- Purpose: gives a drone's rear hatch something firm to screw to, since the body round the bay is soft foam.
- The hatch is flat, 90 mm wide and 130.7 mm long. Datum: 0.3 mm ahead of its front edge, on the centreline.
- M3 hatch screws at 6 aft, 34.5 to each side, and 123 aft, 34 to each side. They are undone often.
- The bay below is 82 mm wide. A circuit board of 68 × 44 mm and a speed controller of 36 × 22 mm must pass through.
- The foam can be recessed to suit.
- Suction on the hatch at 30 m/s: 6.5 N.
- Up to 60 °C in a parked car.
- 300 a year.

Screws that are undone often want metal threads, so four brass inserts go into a PETG ring that is glued to the foam. PETG takes a melted-in insert and keeps its shape at 60 °C. Printed with the hatch seat on the bed, the ring gets a flat top without support.

The ring is 3 mm deep and follows the hatch's outline. Side rails are 3.5 mm wide, which leaves an opening 83 mm wide and 107 mm long. That is as wide as the bay, and both board and controller pass. Towards the ends it narrows to under 60 mm, and the corners so filled carry the screws.

Under each screw a pad 9 mm across reaches 5.6 mm down, enough for a 4 mm insert with room for the screw's tip. At under 2 N a screw the glue is hardly loaded; the rails mainly keep the hatch flat.

CAD program (CadQuery, mm):

```python
"""Rear frame."""

import cadquery as cq

HATCH_W = 90
REAR_L = 131
REAR_SCREWS = (34.5, -6)
REAR_KNOBS = (34, -123)
RAIL, PAD_T, PAD_D = 3, 5, 9  # hatch frames
INSERT_HOLE = 4
SIDES = (1, -1)


def both(half):
    """A symmetric outline from its right half."""
    return [*half, *((-x, y) for x, y in reversed(half))]


def pair(x, y):
    return [(s * x, y) for s in SIDES]


window = (
    cq.Workplane("XY")
    .polyline(both(((29, -3.3), (29, -11), (HATCH_W / 2 - 3.5, -11), (HATCH_W / 2 - 3.5, -118), (28, -118), (28, -127))))
    .close()
    .extrude(-RAIL)
    .edges("|Z")
    .fillet(1.5)
)

inserts = pair(*REAR_SCREWS) + pair(*REAR_KNOBS)
pads = cq.Workplane("XY").pushPoints(inserts).circle(PAD_D / 2).extrude(-(PAD_T + 0.6))

frame = (
    cq.Workplane("XY")
    .center(0, -(REAR_L + 0.3) / 2)
    .rect(HATCH_W, REAR_L - 0.3)
    .extrude(-RAIL)
    .edges("|Z")
    .fillet(1.5)
    .cut(window)
    .union(pads)
    .faces(">Z")
    .workplane(origin=(0, 0, 0))
    .pushPoints(inserts)
    .hole(INSERT_HOLE)
)

result = frame
```
